One toothed belt keeps the three lift screws of a robot in step, and a roller pressed on its back sets the tension. I need the movable foot under that roller.

Take the roller's axis as datum, x toward the jack screw. A 25 mm post with an M8 thread in its lower end stands on the foot; the belt pulls it with up to 600 N, 54 mm above the base plate. The foot lies flat on that plate, which has two M8 threads at x=−43, y=±12. The post must be able to move 4 mm each way along x, then be locked. A jack screw pushes the post from the +x side; the lug that holds it begins at x=20 and is fillet-welded to the base plate. The post's seat must be 8 mm above the base plate. Indoor air, 300 a year, set once and seldom touched.

The post has to shift along one line and then stay put, so a flat plate with two slots is enough. I cut it from 8 mm S355 by laser, countersink it, bevel its nose, and zinc it.

The slots are 9 mm wide with 8 mm between end centres, which gives the 4 mm each way. The post's screw comes up from below. Its head must not touch the base plate, and 8 mm is thick enough to sink an M8 head fully, with 3.5 mm left under it.

The nose ends 14 mm beyond the axis. That carries the whole 25 mm post and leaves 2 mm to the lug's face at full travel, but a square nose would not clear the lug's weld. Even a fillet of 3 mm throat reaches 4.2 mm out from the lug, and would stop such a nose after 1.8 mm of the 4 mm. So the nose's lower edge has a bevel of 4 mm × 45°, which passes over that fillet with 1.2 mm to spare. I ask the lug's designer to keep the weld on that side at 3 mm throat; the foot then has its full travel.

If the belt tips the post, the foot turns about the bevel's lower edge, 10 mm beyond the axis, and the two screws hold 600 × 54 / 53 = 610 N between them. Beside the post, the 48 mm wide plate then sees about 36 MPa, little for S355.

The model, in build123d:

```python
"""Tensioner slide."""

from build123d import *

CLEARANCE = {3: 3.4, 4: 4.5, 5: 5.5, 6: 6.6, 8: 9}
SUNK_HEAD = 2.24  # ISO 10642, times the thread
WALL_T = 8
SLIDE_L = 76
SLIDE_W = 48
SLIDE_SLOT = 16
SLIDE_NOSE = 14
SLIDE_BEVEL = 4  # passes over the weld of the jack screw's lug
SLIDE_SCREWS = [(-43, -12), (-43, 12)]


def sunk_holes(points, thread, plane):
    with Locations(plane), Locations(*points):
        CounterSinkHole(CLEARANCE[thread] / 2, SUNK_HEAD * thread / 2, counter_sink_angle=90)


with BuildPart() as slide:
    with BuildSketch():
        with Locations((SLIDE_NOSE - SLIDE_L / 2, 0)):
            RectangleRounded(SLIDE_L, SLIDE_W, 6)
        with Locations(*SLIDE_SCREWS):
            SlotCenterToCenter(SLIDE_SLOT / 2, CLEARANCE[8], mode=Mode.SUBTRACT)
    extrude(amount=WALL_T)
    with BuildSketch(Plane.XZ):  # bevel under the nose
        Polygon((SLIDE_NOSE - 2 * SLIDE_BEVEL, -SLIDE_BEVEL), (SLIDE_NOSE + SLIDE_BEVEL, -SLIDE_BEVEL), (SLIDE_NOSE + SLIDE_BEVEL, 2 * SLIDE_BEVEL), align=None)
    extrude(amount=SLIDE_W, both=True, mode=Mode.SUBTRACT)
    sunk_holes([(0, 0)], 8, Plane.YX)

result = slide.part
```
